Design the right half of a ball-collecting robot's front housing; a left half meets it at the centre plane. Datum: centre x 0, front y 0, floor z 0, in mm.

- Base plate: top at z 29, M3 screws from below at x 96.5, y 8.5, 79 and 162.
- Arm bracket: outside, at x 105, M3 at (y, z) 30/68, 30/110, 48/75, 48/110. Knocks twist it with 18 N m. Its front edge stops against a pad 3 mm proud that ends at y 10, z 58 to 116.
- Camera bracket: on a floor rising 30° from z 97, M3 at x 9.5, y 26.
- Seam strap: M3 at x 15, y 149, z 266.
- Switch cut-out 19.2 x 12.9 at y 88, z 176; hatch 84 x 76 at y 154, z 190; lead window 8 x 12 at y 19, z 86.
- Balls of 68.6 enter at floor level and leave rearward above z 146.
- Ball chute: reaches x 41, with its hood at y 89 where it passes z 119. Its guards behind the rollers reach x 91, with their top at y 120, z 121.
- Drive motor and its bracket: pass through the side from y 180 rearward, up to z 73.
- Deck: behind the rear wall, top at z 146.
- Keep grit from rollers below z 119 off the electronics above.

Dry outdoor use, 100 a year.

A hundred large shells a year don't repay a mould, so this is printed in PETG with 3 mm walls. It prints on its front face, which leaves the sloping front and the side standing free. The rear wall, 201 mm above the bed, and the back of the camera's recess, only 20° from flat, need support.

- **Arm bracket:** M3 inserts are 6 mm long and can't sit in a 3 mm wall. The side is thickened to 9 mm from z 50 to 121, which also stiffens it against the 18 N m.
- **Ball openings:** the half mouth is 49 mm wide and reaches z 92, flared at the foot. The half exit slot is 38 mm wide, so a 68.6 mm ball has 3.7 mm on each side.
- **Grit:** a 1.8 mm ceiling at z 119 to 121 closes off the rollers, with openings for leads. These openings, 18 x 8 mm by the side and 9 x 8 mm at the seam, where the left half adds as much, have to pass plugs of up to 15.7 x 5.7 mm. Thin leads alone would let grit past: the arm's three fill only 8 of the 144 mm² by the side. So would the 10 mm hole through the floor under the camera bracket, which opens toward the camera. All three are therefore packed with soft polyurethane foam, 10 mm thick and slit for the leads: a 22 x 12 mm block by the side, another across the seam, and a 14 mm round in the floor. Each is 4 mm oversize, so it closes round the leads and grips the edges. The foam is pressed in from below once the leads are in, before the housing goes on the base plate. The arm's leads keep their slack below it.
- **Seam:** a tongue 1.35 mm thick reaches 3 mm into the left half and lines up the two skins.
- **Hatch:** it sits flush on a 4 mm ledge, with an insert at each end.
- **Camera:** the floor is doubled to 6 mm under its bracket.

CAD program (CadQuery, mm):

```python
"""Right tower."""

import math
import cadquery as cq


def sin(angle): return math.sin(math.radians(angle))


def cos(angle): return math.cos(math.radians(angle))


def tan(angle): return math.tan(math.radians(angle))


WALL, PLAY, SEAM, LAP = 3, 0.3, 0.1, 3
M3_CLEAR = 3.4
INSERT_D, INSERT_HOLE, BOSS_D = 4, 7, 9
PLUG_WAY = (8, 18)  # passes a six-way plug of 2.5 pitch, 15.7 x 5.7
LOOM_WAY = (8, 12)  # passes the plugs of an arm's sensor, 10.2 x 2.5, and of its motor, 7.5 x 6
ANCHOR_HALF = 3.6
ANCHOR_H = 4
ANCHOR_SLOT = 1.8
PLATE_Z, PLATE_T = 26, 3
PLATE_TOP = PLATE_Z + PLATE_T
TOWER_SCREWS = [(96.5, 8.5), (96.5, 79), (96.5, 162)]
SKIRT_Z, TOWER_HALF, TOWER_TOP = 27, 105, 275
SLOPE_END, TOWER_REAR = 144, 204
BROW_Z, BROW_HALF, CHEEK_Z, EAVE_Z, EAVE_HALF, TOP_HALF = 179, 95, 162, 254, 102.5, 92
MOUTH_HALF, MOUTH_TOP, MOUTH_R, FLARE_R = 49, 92, 13, 30
RECESS_Z, RECESS_HALF, RECESS_TAPER, RECESS_RISE, RECESS_DEPTH, RECESS_LEAN = 97, 45, 12.5, 30, 45, 20
REBATE_W, REBATE_D = 2.6, 1.5
SLOT_HALF, REAR_R = 38, 2.5
PAD_X, PAD_REAR, PAD_Z = 108, 10, (58, 116)
DOUBLER_T, DOUBLER_REAR, DOUBLER_Z = 6, 62, 50  # inside the wall that carries the hinge
SWITCH_AT = (88, 176)
HATCH_AT, HATCH_SIZE, HATCH_R, HATCH_LEDGE, HATCH_SCREWS = (154, 190), (84, 76), 6, 4, [(36, 0), (-36, 0)]
STRAP_PITCH = 30
TOWER_STRAP = (149, 266)
DECK_TOP = 146
ROOF_AT, ROOF_R, HOOD_ANGLE = (227, 171), 100, 65  # the ball chute's hood runs into the chute's roof, and the ball meets them at a glancing angle
CHUTE_X, CHUTE_FRONT, CHUTE_TOE, REAR_WALL_Y = SLOT_HALF + WALL, 120, 168, TOWER_REAR - WALL
GUARD_T, GUARD_X, GUARD_KNEE, GUARD_TOP, GUARD_GAP = 1.8, 91, 94, 121, 0.5  # walls between the rollers and the electrics
HEAD_LEAD_Y = 62
ROLLER_TILT = 45
FOOT_SCREW_X = 9.5
FOOT_SCREW_Y = 26
LEAF_SCREWS = [(48, 110), (48, 75), (30, 110), (30, 68)]
LEAF_LEAD_Y = 19
ARM_LEAD_Z = 86


def block(x0, x1, y0, y1, z0, z1):
    return cq.Workplane("XY").box(x1 - x0, y1 - y0, z1 - z0, centered=False).translate((x0, y0, z0))


def facet(body, point, outward, inset=0):
    plane = cq.Plane(origin=point, normal=outward)
    return body.cut(cq.Workplane(plane).workplane(offset=-inset).rect(1000, 1000).extrude(1000))


def side_frame(at):
    """On the tower's leaning side, with z out of it."""
    lean = (TOWER_HALF - EAVE_HALF) / (EAVE_Z - CHEEK_Z)
    return cq.Plane(origin=(TOWER_HALF - lean * (at[1] - CHEEK_Z), *at), xDir=(0, 1, 0), normal=(1, 0, lean))


def tower_hull(inset):
    brow = cq.Vector(BROW_HALF, 0, BROW_Z)
    bevel = (cq.Vector(TOWER_HALF, 0, CHEEK_Z) - brow).cross(cq.Vector(TOP_HALF, SLOPE_END, TOWER_TOP) - brow)
    hull = block(-10, TOWER_HALF - inset, inset, TOWER_REAR - inset, SKIRT_Z - inset, TOWER_TOP - inset)
    hull = facet(hull, brow, (0, BROW_Z - TOWER_TOP, SLOPE_END), inset)
    hull = facet(hull, (TOWER_HALF, 0, CHEEK_Z), (EAVE_Z - CHEEK_Z, 0, TOWER_HALF - EAVE_HALF), inset)
    hull = facet(hull, (TOP_HALF, 0, TOWER_TOP), (TOWER_TOP - EAVE_Z, 0, EAVE_HALF - TOP_HALF), inset)
    hull = facet(hull, brow, bevel, inset)
    if not inset:
        rear = cq.selectors.BoxSelector((0, TOWER_REAR - 0.1, SKIRT_Z + 1), (TOWER_HALF + 1, TOWER_REAR + 0.1, TOWER_TOP + 1))
        hull = hull.edges(rear).fillet(REAR_R)
    return hull


def recess(grow, sink):
    body = block(-20, 70, -20, 130, RECESS_Z - 30, TOWER_TOP + 10)
    body = facet(body, (RECESS_HALF, 0, 0), (cos(RECESS_TAPER), sin(RECESS_TAPER), 0), -grow)
    body = facet(body, (0, 0, RECESS_Z), (0, sin(RECESS_RISE), -cos(RECESS_RISE)), -sink)
    return facet(body, (0, RECESS_DEPTH, RECESS_Z + RECESS_DEPTH * tan(RECESS_RISE)), (0, cos(RECESS_LEAN), -sin(RECESS_LEAN)), -grow)


def tower_form(inset):
    return tower_hull(inset).cut(recess(inset, inset))


def lap(*spans):
    """The inner half of the wall along the centre seam: the right half's tongue."""
    tongue = cq.Workplane("XY")
    for i, (y0, y1, z0, z1) in enumerate(spans):
        piece = block(-LAP, SEAM, y0, y1, z0, z1)
        tongue = tongue.union(piece) if i else piece
    return tongue.intersect(tower_form((WALL + PLAY) / 2)).cut(tower_form(WALL))


def guard_section():  # behind a roller, in (y, z)
    front, toe, foot, mitre = CHUTE_FRONT, CHUTE_TOE, PLATE_TOP + GUARD_GAP, GUARD_T * tan(ROLLER_TILT / 2)
    ankle = GUARD_KNEE - (toe - front) / tan(ROLLER_TILT)
    return [(front, GUARD_TOP), (front, GUARD_KNEE), (toe, ankle), (toe, foot),
            (toe + GUARD_T, foot), (toe + GUARD_T, ankle + mitre), (front + GUARD_T, GUARD_KNEE + mitre), (front + GUARD_T, GUARD_TOP)]


def hatch_outline(plane, grow):
    return plane.rect(HATCH_SIZE[0] - 2 * HATCH_R, HATCH_SIZE[1] - 2 * HATCH_R).offset2D(HATCH_R + grow)


def on_hood(z, out=0):
    """The hood's inner face at a height, or so far out from it, in (y, z)."""
    return ROOF_AT[0] + ((z - ROOF_AT[1]) * cos(HOOD_ANGLE) - ROOF_R - out) / sin(HOOD_ANGLE), z


def roller_ceiling():
    inside, under = TOWER_HALF - WALL, GUARD_TOP - GUARD_T
    lead_ways = (  # packed with foam round the leads
        cq.Workplane("XY", origin=(0, 0, under))
        .pushPoints([(inside - DOUBLER_T - PLUG_WAY[1] / 2, LEAF_LEAD_Y), (0, HEAD_LEAD_Y)])
        .rect(PLUG_WAY[1], PLUG_WAY[0])
        .extrude(GUARD_T)
    )
    return (
        block(SEAM, inside, WALL, CHUTE_FRONT - GUARD_GAP, under, GUARD_TOP)
        .cut(recess(WALL / 2, WALL / 2))
        .cut(block(0, CHUTE_X + GUARD_GAP, on_hood(under, WALL + GUARD_GAP)[0], CHUTE_FRONT, under, GUARD_TOP))
        .cut(lead_ways)
    )


tower = (
    tower_form(0)
    .cut(tower_form(WALL))
    .cut(recess(REBATE_W, 0).cut(tower_hull(REBATE_D)))
    .cut(block(-30, SEAM, -10, 300, 0, 300))
    .union(lap((98, TOWER_REAR - 8, 230, 280), (40, 90, 130, 222)))
)

mouth = (
    cq.Workplane("XZ")
    .moveTo(-5, 0)
    .lineTo(TOWER_HALF - 10, 0)
    .lineTo(TOWER_HALF - 10, SKIRT_Z)
    .lineTo(MOUTH_HALF + FLARE_R, SKIRT_Z)
    .tangentArcPoint((MOUTH_HALF, SKIRT_Z + FLARE_R), relative=False)
    .lineTo(MOUTH_HALF, MOUTH_TOP - MOUTH_R)
    .tangentArcPoint((MOUTH_HALF - MOUTH_R, MOUTH_TOP), relative=False)
    .lineTo(-5, MOUTH_TOP)
    .close()
    .extrude(-WALL)
)
tower = (
    tower.cut(mouth)
    .cut(block(-5, SLOT_HALF, REAR_WALL_Y, TOWER_REAR, 0, TOWER_TOP - WALL))  # exit slot
    .cut(block(-5, TOWER_HALF - WALL, REAR_WALL_Y, TOWER_REAR, 0, DECK_TOP - WALL))  # open under the deck
    .cut(block(0, TOWER_HALF, 172, TOWER_REAR, 0, 80))  # arch over the drive motor
)

pad = (  # the arm bracket stops on this pad
    cq.Workplane("XY", origin=(0, 0, PAD_Z[0]))
    .polyline([(TOWER_HALF, 0), (PAD_X, 8), (PAD_X, PAD_REAR), (TOWER_HALF, PAD_REAR)])
    .close()
    .extrude(PAD_Z[1] - PAD_Z[0])
)
leaf_holes = cq.Workplane("YZ", origin=(TOWER_HALF, 0, 0)).pushPoints(LEAF_SCREWS).circle(INSERT_D / 2).extrude(-INSERT_HOLE)
arm_lead_way = cq.Workplane("XY", origin=(TOWER_HALF, LEAF_LEAD_Y, ARM_LEAD_Z)).box(2 * (WALL + DOUBLER_T), *LOOM_WAY)
guard = (
    cq.Workplane("YZ", origin=(GUARD_X + GUARD_GAP, 0, 0))
    .polyline(guard_section())
    .close()
    .extrude(TOWER_HALF - WALL - GUARD_X - GUARD_GAP)
)
tower = (
    tower.union(pad)
    .union(block(TOWER_HALF - WALL - DOUBLER_T, TOWER_HALF - WALL, WALL, DOUBLER_REAR, DOUBLER_Z, GUARD_TOP))
    .cut(leaf_holes)
    .cut(arm_lead_way)
    .union(roller_ceiling())
    .union(guard)
)

hatch = cq.Workplane(side_frame(HATCH_AT)).workplane(offset=-WALL)  # seat of the service hatch
tower = (
    tower.union(hatch_outline(hatch, HATCH_LEDGE).extrude(GUARD_T, both=True))
    .cut(hatch_outline(hatch, -HATCH_LEDGE).extrude(-WALL))
    .cut(hatch_outline(hatch, PLAY).extrude(2 * WALL))
    .union(hatch.pushPoints(HATCH_SCREWS).circle((BOSS_D + 1) / 2).extrude(-INSERT_HOLE - 1.5))
    .cut(hatch.pushPoints(HATCH_SCREWS).circle(INSERT_D / 2).extrude(-INSERT_HOLE))
)

for x, y in TOWER_SCREWS:
    tower = tower.union(
        cq.Workplane("XY", origin=(0, 0, PLATE_TOP))
        .polyline([(TOWER_HALF - WALL, max(y - 14, WALL)), (x - 4.5, max(y - 5.5, WALL)), (x - 4.5, y + 4.5), (TOWER_HALF - WALL, y + 4.5)])
        .close()
        .extrude(10)
    )
tower = tower.cut(cq.Workplane("XY", origin=(0, 0, PLATE_TOP)).pushPoints(TOWER_SCREWS).circle(INSERT_D / 2).extrude(INSERT_HOLE))

strap = cq.Workplane("XY", origin=(STRAP_PITCH / 2, *TOWER_STRAP))
tower = tower.union(strap.circle(BOSS_D / 2).extrude(INSERT_HOLE)).cut(strap.circle(INSERT_D / 2).extrude(INSERT_HOLE))

# a bridge for a cable tie, with x along the leads
anchor = cq.Workplane(cq.Plane(origin=(TOWER_HALF - WALL, LEAF_LEAD_Y, GUARD_TOP + 20), xDir=(0, 0, -1), normal=(-1, 0, 0)))
tower = (
    tower.union(anchor.rect(8, 2 * ANCHOR_HALF).extrude(ANCHOR_H))
    .cut(anchor.rect(3.2, 2 * ANCHOR_HALF).extrude(ANCHOR_SLOT))
)

foot = cq.Workplane(cq.Plane(
    origin=(0, FOOT_SCREW_Y, RECESS_Z + FOOT_SCREW_Y * tan(RECESS_RISE)),
    xDir=(1, 0, 0),
    normal=(0, -sin(RECESS_RISE), cos(RECESS_RISE)),
))
doubled_floor = (  # the floor is doubled under the camera bracket
    foot.workplane(offset=-2 * WALL)
    .moveTo(SEAM, -26)
    .rect(RECESS_HALF - 8 - SEAM, 50, centered=False)
    .extrude(WALL)
)
tower = (
    tower.union(doubled_floor)
    .cut(foot.pushPoints([(FOOT_SCREW_X, 0)]).circle(M3_CLEAR / 2).extrude(-2 * WALL))
    .cut(foot.circle(5).extrude(-2 * WALL))  # way of the camera's leads, packed with foam too
)

# 19.2 x 12.9 cut-out of a KCD1 rocker
tower = tower.cut(cq.Workplane(side_frame(SWITCH_AT)).box(19.2, 12.9, 3 * WALL))

result = tower
```
